Each end of a robot's push rod turns on a roller bearing clamped on a 20 mm pin. This part fills the 3 mm between the bearing's inner ring and the fixed steel or iron face beside it, and passes on up to 50 kN of clamping force. The inner ring's shoulder is 30.5 mm across. At one of the two ends, a lip of 36 mm bore in the rod's eye turns round the part and must not touch it. Two go into every robot, 800 a year.

Fifty kilonewtons on a small ring decide its section. With a bore of 20.1 mm, which slips over the pin, and an outside of 27 mm, the faces inside their 0.3 mm chamfers measure π/4 × (26.4² − 20.7²) = 211 mm². That gives 237 MPa, which C45 carries and soft mild steel would not with any margin. The outside stays within the inner ring's 30.5 mm shoulder and 4.5 mm clear of the turning lip. The ring is turned, bored and parted from bar, then faced to 3 mm in a collet, because both faces must be flat and parallel for the pin to be clamped straight.

CAD program (build123d, mm):

```python
"""Rod spacer."""

from build123d import *

LEAD_IN = 0.5                       # default chamfer of bevelled(); this ring's are 0.3


def bevelled(points, size=LEAD_IN, inside=False):
    """A turned outline (diameter, z), z rising, with a chamfer on both ends and on each outer corner."""
    s = -1 if inside else 1
    path = [(points[0][0] - s * 99, points[0][1]), *points, (points[-1][0] - s * 99, points[-1][1])]
    out = []
    for (d0, z0), (d, z), (d1, z1) in zip(path, path[1:], path[2:]):
        if z0 == z and d1 == d and s * (d - d0) > 2.5 * size:
            out += [(d - 2 * s * size, z), (d, z + size)]
        elif d0 == d and z1 == z and s * (d - d1) > 2.5 * size:
            out += [(d, z - size), (d - 2 * s * size, z)]
        else:
            out.append((d, z))
    return out


def steps(z, *rows):
    """A stepped outline from z on: each row is a diameter and the z at which it ends."""
    ends = [z, *(row[1] for row in rows)]
    return [point for (d, end), start in zip(rows, ends) for point in ((d, start), (d, end))]


ROD_GAP = 3
ROD_BEARING = (20, 42, 30)                      # SL04 5004, 49 kN static; the rod carries up to 14 kN
PIN_COLLAR = 27
RING_OUT, RING_IN = bevelled(steps(0, (PIN_COLLAR, ROD_GAP)), 0.3), bevelled(steps(0, (ROD_BEARING[0] + 0.1, ROD_GAP)), 0.3, True)


def turned(outside, inside=(), on=Plane.XY):
    """The half section of a round piece about the normal of a plane; a bore that stops short is blind."""
    first, last = outside[0][1], outside[-1][1]
    inside = list(inside) or [(0, first), (0, last)]
    back = [*([(0, last), (0, inside[-1][1])] if inside[-1][1] < last else []), *inside[::-1], *([(0, inside[0][1]), (0, first)] if inside[0][1] > first else [])]
    with BuildSketch(Plane(on.origin, on.x_dir, -on.y_dir)) as section:
        Polygon(*[(d / 2, z) for d, z in (*outside, *back)], align=None)
    return section.sketch


def lathe(outside, inside=(), on=Plane.XY, mode=Mode.ADD):
    revolve(turned(outside, inside, on), Axis(on.origin, on.z_dir), mode=mode)


with BuildPart() as ring:
    lathe(RING_OUT, RING_IN)

result = ring.part
```
